Please design the handle that the user holds while cranking a bench-top cable stripper. It must spin freely on its spindle, so that it doesn't rub in the palm, and must not come off.

Measured from the crank arm's outer face, the fixed steel spindle is 12.8 mm in diameter for 68.6 mm. It then steps up to a head of 17.6 mm, which ends at 82.6 mm. The spindle is put in from the outer end, after the handle is in place. The arm is 20 mm wide.

In normal work the hand pushes with about 50 N, at one turn a second. In a jam people heave with 100 N, and they sometimes lean on the handle with 200 N. The spindle carries these loads to the arm.

The machine is carried between sites, so keep weight down. The spindle is greased weekly; dust and plastic shavings get everywhere. One per machine, 3,000 a year.

A round sleeve on a round spindle is lathe work, so the grip is turned from 6061-T6 bar, then polished and anodised for the hand. It weighs about 32 g (12 cm³ × 2.7 g/cm³); in steel it would be over 90 g.

The bore is 13 mm, 0.1 mm a side over the spindle, which leaves room for grease. Leaning with 200 N presses it with only 200/(12.8 × 68) = 0.23 MPa, so it needs no separate bush.

At the outer end an 18 mm recess, 14 mm deep, takes the spindle's head. The step between recess and bore keeps the grip on. It lies 68 mm from the inner end, which gives 0.6 mm of end play. With 82 mm of length the head is covered to within a fraction of a millimetre.

The outside is 20 mm across, which leaves 1 mm of wall round the recess. Over the last 27 mm toward the arm it narrows to 17 mm, where the wall is still 2 mm.

The model, in CadQuery:

```python
"""Grip."""

import cadquery as cq

GRIP_L = 82
GRIP_D = 20
GRIP_NECK = 17
GRIP_TAPER = 27
GRIP_EDGE = 0.3
GRIP_BORE = 13
GRIP_RECESS = 18
SPINDLE_HEAD_H = 14


def turned(*profile):
    """A solid of revolution about Z, from (radius, height) corners."""
    return cq.Workplane("XZ").polyline(profile).close().revolve(360, (0, 0), (0, 1))


floor = GRIP_L - SPINDLE_HEAD_H

result = turned(
    (GRIP_BORE / 2, 0),
    (GRIP_NECK / 2, 0),
    (GRIP_D / 2, GRIP_TAPER),
    (GRIP_D / 2, GRIP_L - GRIP_EDGE),
    (GRIP_D / 2 - GRIP_EDGE, GRIP_L),
    (GRIP_RECESS / 2, GRIP_L),
    (GRIP_RECESS / 2, floor),
    (GRIP_BORE / 2, floor),
)
```
